- Takes 7.2 kV, 0.07 A from a fuse down to a sprung contact leaf, and is the leaf's only support.
- Datum, in mm: the centre of an insulating post's front end face, with an M10 thread. x runs right, y rearward, z up. The fuse's arm, 32 wide, goes on in front with the same bolt.
- Leaf: 40 wide, lying on a level seat at z = −471.4. Two M6 bolts at x = 14, y = 140 and 160. A blade presses it down with 15 N at x = −77.
- A plastic shroud stands in the way. Its outside runs through (y, z) = (−107, −138), (59, −284) and (74, −394), then forward and down. Keep 15 clear.
- Apart from the post's own stand, the nearest earthed metal is a bare wire, 7 thick, that crosses behind the bar at about y = 167, z = −149. Just behind the wire, a sheet's edge lies at y = 177, z = −152. Bare metal needs 175 to both; a nearer stretch can be taped.
- Outdoor cabinet, −40 to 55 °C.
- Yearly need: 200.

A wire could carry 0.07 A, but it couldn't hold a contact in place. So this is a copper bar, 32 × 4.76 mm, laser cut, bent three times and tinned for its joints.

Straight down from the post it would run into the shroud. It therefore hangs 199 mm below the bolt, slants back over the shroud's shoulder about 22 mm clear of it, drops behind it, and turns level under the leaf. The slanting stretch passes about 143 mm from the earthed wire, and the straight one above it about 163 mm. Both are less than 175 mm, so the bar has to be taped from z = −80 down to z = −325, which also covers the top of the drop behind the shroud. Plain flat faces let the tape lie close.

The level foot widens to 40 mm, to back the leaf over its full width, and reaches to the right to take both M6 bolts in 6.6 mm holes.

The blade's 15 N acts about 150 mm behind the post's face: 2.3 N m, or some 30 MPa across the 11 mm bolt hole, the weakest section. The corners at both ends are rounded to 8 mm.

The part in OpenSCAD (millimetres):

```openscad
// Fuse dropper.
// Hangs from the fuse's lower post, passes behind the shroud, and carries the contact leaf.
// x = 0 is the post's axis, but y and z count from the cabinet's front and floor: the datum on the post's end face lies at [0, 628, 686].

$fn = 96;

T = 2.66;  // 12 gauge sheet
BAR_T = 4.76;
CLEAR_6 = 6.6;  // clearance holes
CLEAR_10 = 11;
PANEL_Y = 381;
BAY_Y = PANEL_Y + T;
TILT_HINGE_D = 12;
TILT_Y = BAY_Y - TILT_HINGE_D / 2;
TILT_Z = 50;
VT_X = 485;
KNIFE_R = 442;
KNIFE_W = 20;
KNIFE_SIDE = 17;
KNIFE_END = 25;
POST_L = 152;
FUSE_STAND_X = 545;
FUSE_STAND_Y = 780;
FUSE_POST_Z = 686;
FUSE_ARM_W = 32;
// bends in the bar, on its way round the shroud to the contact leaf
DROPPER_KNEE = 487;
DROPPER_ANKLE = [735, 388];
LEAF_W = 40;
LEAF_T = 0.91;
LEAF_ROOT = 22;
LEAF_REACH = 80;
LEAF_LEAN = 8;
LEAF_BOLTS = 20;
LEAF_X = VT_X - KNIFE_SIDE + LEAF_REACH;
LEAF_Y = TILT_Y + KNIFE_R * cos(KNIFE_END);
LEAF_Z = TILT_Z + KNIFE_R * sin(KNIFE_END) - KNIFE_W / 2
         - LEAF_REACH * tan(LEAF_LEAN) - LEAF_T / cos(LEAF_LEAN);

DROPPER_Y = FUSE_STAND_Y - POST_L - BAR_T;
DROPPER_LINE = [
    [DROPPER_Y, FUSE_POST_Z + FUSE_ARM_W / 2],
    [DROPPER_Y, DROPPER_KNEE],
    DROPPER_ANKLE,
    [DROPPER_ANKLE.x, LEAF_Z - BAR_T],
    [LEAF_Y, LEAF_Z - BAR_T]
];
CORNER_R = 8;
eps = 0.01;

function unit(v) = v / norm(v);
function left(v) = [-v.y, v.x];
function turn(a, p, b) = cross(p - a, b - p);

// The arc of radius r that rounds corner p on the way from a to b.
function arc(a, p, b, r) =
    let (u = unit(a - p), v = unit(b - p),
         half = acos(u * v) / 2,
         centre = p + unit(u + v) * r / sin(half),
         start = p + u * r / tan(half) - centre,
         sweep = sign(turn(a, p, b)) * (180 - 2 * half),
         steps = ceil(abs(sweep) * $fn / 360))
    [for (i = [0 : steps])
        let (angle = sweep * i / steps)
        centre + start * cos(angle) + left(start) * sin(angle)];

// One face of bent sheet, with a radius for left turns and one for right turns.
function bent(points, r_left, r_right) =
    let (last = len(points) - 1)
    [
        points[0],
        for (i = [1 : last - 1])
            let (a = points[i - 1], p = points[i], b = points[i + 1])
            each arc(a, p, b, turn(a, p, b) > 0 ? r_left : r_right),
        points[last]
    ];

// The section of bent sheet: the points run along one face and the metal lies to their left.
module folded(line, t, r) {
    last = len(line) - 1;
    ways = [for (i = [1 : last]) unit(line[i] - line[i - 1])];
    offset_line = [for (i = [0 : last])
        let (a = ways[max(i - 1, 0)], b = ways[min(i, last - 1)])
        line[i] + left(a + b) * t / (1 + a * b)];
    near = bent(line, r + t, r);
    far = bent(offset_line, r, r + t);
    polygon(concat(near, [for (i = [len(far) - 1 : -1 : 0]) far[i]]));
}

module foot_outline(x_min) {
    hull() {
        translate([x_min, -LEAF_W / 2]) square(CORNER_R);
        for (p = [
            [LEAF_ROOT - CORNER_R, -LEAF_W / 2 + CORNER_R],
            [LEAF_ROOT - CORNER_R, LEAF_W / 2 - CORNER_R],
            [x_min + CORNER_R, LEAF_W / 2 - CORNER_R]
        ])
            translate(p) circle(CORNER_R);
    }
}

module fuse_dropper() {
    half = FUSE_ARM_W / 2;
    across = LEAF_X - FUSE_STAND_X;
    foot = [across, LEAF_Y, LEAF_Z - BAR_T];

    difference() {
        union() {
            rotate([90, 0, 90])
                linear_extrude(FUSE_ARM_W, center = true)
                    folded(DROPPER_LINE, BAR_T, BAR_T);
            translate(foot)
                linear_extrude(BAR_T)
                    foot_outline(-across - half);
        }

        // post hole and rounded top corners
        translate([0, DROPPER_Y + BAR_T + eps, FUSE_POST_Z])
            rotate([90, 0, 0])
                linear_extrude(BAR_T + 2 * eps) {
                    circle(d = CLEAR_10);
                    for (side = [0, 1])
                        mirror([side, 0])
                            translate([half - CORNER_R, half - CORNER_R])
                                difference() {
                                    square(CORNER_R + eps);
                                    circle(CORNER_R);
                                }
                }

        // leaf bolts
        translate(foot)
            for (y = [-LEAF_BOLTS / 2, LEAF_BOLTS / 2])
                translate([LEAF_ROOT / 2, y, -eps])
                    cylinder(d = CLEAR_6, h = BAR_T + 2 * eps);
    }
}

fuse_dropper();
```
